- One of two matching halves of a small tube loop that joins two ports of a valve casing. Both halves are the same part.
- Datum: the valve's axis. Casing 22 mm outside, with two radial ports of 10.4 mm at 45 degrees either side of the loop's centre plane.
- Length along the loop's axis, from casing surface to casing surface: 29 mm, within 3 mm. It sets the pitch.
- Slide tubes on both sides leave 15 mm either way from the centre plane.
- Air passage close to 10.4 mm, airtight at 0.1 bar, wet with breath.
- No outside load.
- The instrument around it is silver-plated.
- 400 a year.

The side room decides the method. A tube of 11.5 mm within 15 mm of the centre plane can have a bend radius of 9.25 mm at most, less than its own diameter, which is too tight for mandrel bending. So the loop is pressed from 0.5 mm brass C260 in two halves and silver-brazed.

The split lies in the plane of the loop, where the tube is widest, so each half leaves its tool without an undercut.

The axis has a radius of 8 mm, with its centre 9.5 mm from the valve's axis. It then crosses the casing's surface at the middle of both ports, and the arc outside is 8 x 3.58 = 29 mm. The outermost point is 13.75 mm from the centre plane, 1.25 mm clear of the slides.

The ends are cut to the casing's 11 mm radius, so the edges sit on it for brazing. The passage is 10.5 mm.

The model, in CadQuery:

```python
"""Crook half. The origin is the centre of the loop's bend; the valve's axis is parallel to z, at y = -9.5."""

import cadquery as cq

TUBE = 11.5
SHEET = 0.5
CASING = 22
CROOK_R, CROOK_Y = 8, 9.5


def half_shell(radius, angle):
    """Two pressed halves, brazed together, since this tube bends to R18 at the tightest"""
    outer = TUBE / 2
    inner = outer - SHEET
    return (
        cq.Workplane("XZ")
        .moveTo(radius - outer, 0)
        .threePointArc((radius, outer), (radius + outer, 0))
        .lineTo(radius + inner, 0)
        .threePointArc((radius, inner), (radius - inner, 0))
        .close()
        .revolve(angle, (0, 0, 0), (0, 1, 0))
        .rotate((0, 0, 0), (0, 0, 1), 90 - angle / 2)
    )


CROOK = (CROOK_R, 330)

casing = (
    cq.Workplane("XY")
    .center(0, -CROOK_Y)
    .circle(CASING / 2)
    .extrude(TUBE, both=True)
)

result = half_shell(*CROOK).cut(casing)
```
